This hollow shaft carries the forearm and wrist of a robot and rolls them about their own axis; it takes 4.2 kN m of bending at its front bearing and 3.3 kN m of torque at the peak, lets cables through a clear way of at least 50 mm, and is needed 1,000 times a year. Measured back from its front joint face, a 160 mm oil seal runs at 30 to 45 mm, a taper roller bearing of 140 mm bore sits at 48 to 80 mm and one of 120 mm bore at 386 to 415 mm, and the driving wheel fits over the 120 mm seat behind that and against an end face at 443 mm, with twelve M12 screws on 92 mm. At the front the forearm tube brings a 240 mm flange, a spigot 169.94 mm in diameter and 5 mm high, twelve M12 screws on 212 mm starting at 15°, an 8 mm dowel at 0° and an 8 mm setting pin at 180° on the same circle.

Turned from solid, this shaft would start as a 157 kg bar and end at about 24 kg. I sand-cast it in ductile iron with its bore cored, then turn it and grind the bearing seats and the seal's track.

Between the bearings it stays as cast, 116 mm outside and 88 mm inside. Even the full 4.2 kN m gives only 41 MPa there, and the torque adds 16 MPa of shear. The bore narrows to 60 mm at the rear, which leaves enough iron round the wheel's screws and still passes the cables.

The seats step up toward the front, 120, 140 and 160 mm, so both bearings go on from the rear. A shoulder at 48 mm stops the front one. The 240 mm flange is 25 mm thick. Its 170 mm socket is 6 mm deep for the 5 mm spigot, so the joint closes on its flat face.

CAD program (FreeCAD, mm):

```python
"""Tube shaft. z runs forward along its axis; the front joint face lies at z = 265 and the rear end face at z = -178."""

import math

import FreeCAD as App
import Part
from FreeCAD import Vector

Z = Vector(0, 0, 1)
ORIGIN = Vector(0, 0, 0)
GAUGE_D = 8  # with an axis at zero, one ground pin passes through both its links
LEAD = 0.8  # lead-in chamfer
PRESS = 0.04
PITCH = {3: 0.5, 4: 0.7, 5: 0.8, 6: 1, 8: 1.25, 10: 1.5, 12: 1.75, 16: 2, 20: 2.5, 24: 3}
TUBE_FLANGE_R = 120
TUBE_JOINT = 265


def ring(d, count, z, first=0):
    """Evenly spaced points on a pitch circle."""
    angles = [math.radians(first + 360 * k / count) for k in range(count)]
    return [Vector(d / 2 * math.cos(a), d / 2 * math.sin(a), z) for a in angles]


def turned(profile):
    """Revolves a profile of (radius, height) about the z axis."""
    points = [Vector(r, 0, z) for r, z in profile]
    face = Part.Face(Part.makePolygon([*points, points[0]]))
    return face.revolve(ORIGIN, Z, 360)


def bore(point, way, d, depth):
    """A hole from a point against the way."""
    return Part.makeCylinder(d / 2, depth + 0.5, point + way * 0.5, way * -1)


def tapped(point, way, d, depth):
    """A tapped hole with the deeper hole of the drill that goes first."""
    core = round(d - PITCH[d] + 0.01, 1)
    return bore(point, way, d, depth).fuse(bore(point, way, core, depth + 2 * PITCH[d]))


GAUGE_4_R = 106
SHAFT_SCREWS = ring(212, 12, TUBE_JOINT, first=15)
SHAFT_DOWEL = Vector(106, 0, TUBE_JOINT)
WHEEL_4_SCREWS = ring(92, 12, -178)
SHAFT_CAST = [(30, -181), (64, -181), (64, -112), (58, -96), (58, 150), (74, 176), (74, 211), (84, 213), (84, 237), (124, 237), (124, 268), (46, 268), (44, 150), (44, -110), (30, -135)]
SHAFT_REAR = [(59, -178), (60 + PRESS / 2, -176), (60 + PRESS / 2, -116), (66, -110)]
SHAFT_MIDDLE = [(69, 160), (69, 174), (70 + PRESS / 2, 176), (70 + PRESS / 2, 217), (79, 217), (80, 219), (80, 240), (TUBE_FLANGE_R - 1, 240), (TUBE_FLANGE_R + 5, 246)]
SHAFT_FRONT = [(126, 238), (TUBE_FLANGE_R, 238), (TUBE_FLANGE_R, TUBE_JOINT - 1), (TUBE_FLANGE_R - 1, TUBE_JOINT), (85 + LEAD, TUBE_JOINT), (85, TUBE_JOINT - LEAD), (85, TUBE_JOINT - 6), (42, TUBE_JOINT - 6)]
SHAFT_HOLES = [
    *[tapped(p, Z, 12, 29) for p in SHAFT_SCREWS],
    bore(SHAFT_DOWEL, Z, 8, 11),
    *[tapped(p, Z * -1, 12, 23) for p in WHEEL_4_SCREWS],
    bore(Vector(-GAUGE_4_R, 0, TUBE_JOINT), Z, GAUGE_D, 30),
]

shaft = turned(SHAFT_CAST)
shaft = shaft.cut(turned([*SHAFT_REAR, (70, -190), (27, -190), (27, -178)]))
shaft = shaft.cut(turned([*SHAFT_MIDDLE, (130, 160)]))
shaft = shaft.cut(turned([*SHAFT_FRONT, (42, 280), (126, 280)]))
shaft = shaft.cut(SHAFT_HOLES)

result = shaft
Part.show(result)
```
